We need the left side wall, as you face the door, of a hanging oil mist collector, with its half of the back and its strip of the door's seat. The cabinet is 1,194 mm high, 483 wide and 457 deep.

Heights run from the foot, depths from the middle, plus toward the door.

- The door opening is 432 wide, centred.
- A cap covers the top 22 mm. It laps outside the wall but lies flush with the back. Its inner corner needs 2.4 mm.
- Two M10 hanger bolts at 1,144, ±190.5 together carry 500 N into plates welded inside.
- M6 stand screws sit 11 up, 38 and 114 from each vertical corner of side and back.
- The starter takes M5 screws at 858 and 952, +135, and M16 and M12 glands at 946, +117 and +153.
- The gauge's 66 mm body is at 852, +20.

Suction inside reaches 1,800 Pa. Build 300 a year.

At 300 a year I laser cut this wall from 1.2 mm galvanised DX51D and bend it, with powder coat after welding.

It has two bends. The front one turns in (483 − 432) / 2 = 25.5 mm as the door's seat. The rear one turns in 241.5 mm, half the back. A single U for both sides and the back, with its 457 mm legs turned in again at the door, would foul the press brake's ram.

The side ends 2.4 mm below the cabinet's top, clear of the cap's bend. The back ends 22 mm below it, because there the cap's skirt lies in the same plane.

The hanger bolts pass 11 mm holes with room to spare, so their load enters the sheet through the welded plates. The starter's M5 screws get 6.5 mm holes, which leave 0.75 mm all round to line up two screws and two glands. The gauge's hole is 67 mm.

The model, in FreeCAD:

```python
"""Far shell: the left wall as you face the door.

It lies on its outer face: X runs up from the foot, Y from the middle toward the door, Z into the cabinet.
"""

import FreeCAD as App
import Part
from FreeCAD import Vector

T = 1.2
NEAR, FAR = SIDES = (-1, 1)
HEIGHT, WIDTH, DEPTH = 1194, 483, 457
SHELL_H = HEIGHT - 2 * T
OPENING_W = 432
STAND_HOLE, STAND_Z, STAND_INSETS = 7, 11, (38, 114)
CAP_SKIRT = 22
HANGER_Z = 1144
HANGER_BOLTS = 381
HANGER_HOLE = 11
M5_HOLE = 6.5
STARTER_SCREWS = [(858, 135), (952, 135)]
CABLES_AT = [(946, 117), (946, 153)]
GAUGE_AT = (852, 20)
GAUGE_HOLE = 67
GLAND_D = 16
EARTH_GLAND_D = 12
WALL_ENTRIES = list(zip(CABLES_AT, (GLAND_D, EARTH_GLAND_D)))


def flange(edge, toward, length, height, t):
    """A flange that starts at the middle of a sheet's edge."""
    y = length / 2
    strip = Part.Face(Part.makePolygon([
        Vector(0, -y, 0), Vector(0, y, 0), Vector(0, y, t), Vector(0, -y, t), Vector(0, -y, 0),
    ]))
    bend = strip.revolve(Vector(0, 0, 2 * t), Vector(0, -1, 0), 90)
    leg = Part.makeBox(t, length, height - 2 * t, Vector(t, -y, 2 * t))
    folded = bend.fuse(leg)
    folded.Placement = App.Placement(Vector(edge[0], edge[1], 0), App.Rotation(Vector(0, 0, 1), toward))
    return folded


def stand_holes(span):
    return [s * (span / 2 - inset) for s in SIDES for inset in STAND_INSETS]


def hole(place, radius):
    """A cutter through the flat sheet."""
    return Part.makeCylinder(radius, 3 * T, Vector(place[0], place[1], -T))


def shell(side):
    """One side with half of the back and the door's seat."""
    edge, back = DEPTH / 2 - 2 * T, HEIGHT - CAP_SKIRT
    sheet = Part.makeBox(SHELL_H, 2 * edge, T, Vector(0, -edge, 0))
    body = sheet.multiFuse([
        flange((SHELL_H / 2, side * edge), 90 * side, SHELL_H, (WIDTH - OPENING_W) / 2, T),
        flange((back / 2, -side * edge), -90 * side, back, WIDTH / 2, T),
    ]).removeSplitter()
    holes = [hole((STAND_Z, y), STAND_HOLE / 2) for y in stand_holes(DEPTH)]
    holes += [hole((HANGER_Z, s * HANGER_BOLTS / 2), HANGER_HOLE / 2) for s in SIDES]
    holes += [
        Part.makeCylinder(STAND_HOLE / 2, DEPTH, Vector(STAND_Z, 0, inset), Vector(0, -side, 0))
        for inset in STAND_INSETS
    ]
    return body.cut(holes)


holes = [hole(place, M5_HOLE / 2) for place in STARTER_SCREWS]
holes += [hole(place, d / 2 + 0.25) for place, d in WALL_ENTRIES]
holes.append(hole(GAUGE_AT, GAUGE_HOLE / 2))

result = shell(FAR).cut(holes)
Part.show(result)
```
